In a robot's wrist, a gearbox slides in sideways between two cheeks, so it can have no spigot of its own. This small part goes in from outside afterwards and centres the gearbox on the cheek while six screws are tightened; they carry the torque. The cheek is 22 mm thick and has a Ø34 bore, widened to Ø41 for the outer 4 mm. Behind it come a 0.15 mm shim and the gearbox's own Ø34 bore, in which a spinning hollow shaft begins 7 mm down. Once the splined shaft that drives it is drawn out at the far cheek, a Ø10 way through it is open. The part also keeps oil mist and dust out, must not stand proud of the cheek, and has to come out again for repairs. We need 150 a year.

One round piece that bridges two Ø34 bores does the centring, so it is turned from 6061-T6 bar in one go and painted where it shows.

Its spigot is Ø33.96, which slides in by hand with 0.04 mm of play. It ends 27 mm below the cheek's face: 22 mm of cheek, 0.15 mm of shim, and 4.85 mm in the gearbox. That leaves 2.15 mm to the spinning shaft. A 1 mm chamfer helps it across the joint.

The head, Ø40 × 4, fills the widened mouth, stops the cap at the right depth and lies flush. No screw is needed, because the cap carries no torque. A 3 mm ring of medium-strength retaining compound on the spigot, just under the head, holds the cap and seals the bore. Along all 18 mm of the cheek's Ø34 bore, at some 10 N/mm², it would hold 19 kN, too much to push out beside a greased gearbox, and any surplus could creep to the spinning shaft. The ring holds about 3 kN cold and less when warm, so with some heat the cap can be pushed out from behind, by a rod through the hollow shaft.

The model, in build123d:

```python
"""Pilot cap. Centres reducer 5 in the near cheek; bonded in, it is pushed out warm through the reducer's input."""

import math
from collections import namedtuple
from build123d import *

SLIP = 0.04
Bolts = namedtuple("Bolts", "size pcd angles")


def spaced(count, first=0):
    return tuple(first + 360 * k / count for k in range(count))


Reducer = namedtuple("Reducer", "name flange_d flange_t nose_d nose pilot body out race section hub spigot case_bolts sunk out_bolts kg")
R5 = Reducer("cycloidal reducer 245 Nm, ratio 81, sealed and filled for life", 136, 14, 134, 15, 104, 29, 16, 99, 4.5, 34, 0, Bolts(5, 122, spaced(12, 15)), 7, Bolts(8, 78, tuple(a + side for a in spaced(3) for side in (-19, 19))), 3.6)
CHEEK_NEAR = -100
THROAT_NEAR = -78
CAP_D = 40
CAP_T = 4


def broken(profile):
    """A profile of (r, z) or (r, z, chamfer), with its chamfers worked out."""
    points = []
    for before, here, after in zip([profile[-1], *profile], profile, [*profile[1:], profile[0]]):
        if len(here) == 2:
            points.append(here)
        else:
            points += [tuple(here[k] + here[2] * (other[k] - here[k]) / math.dist(here[:2], other[:2]) for k in (0, 1)) for other in (before, after)]
    return points


CAP_END = CHEEK_NEAR - THROAT_NEAR - 5
CAP = [(0, 0), (CAP_D / 2, 0, 0.5), (CAP_D / 2, -CAP_T), ((R5.hub - SLIP) / 2, -CAP_T), ((R5.hub - SLIP) / 2, CAP_END, 1), (0, CAP_END)]
profile = CAP
frame = Pos()

with BuildPart() as part:
    with BuildSketch(Plane.XZ):
        Polygon(*broken(profile), align=None)
    revolve(axis=Axis.Z)

result = frame * part.part
```
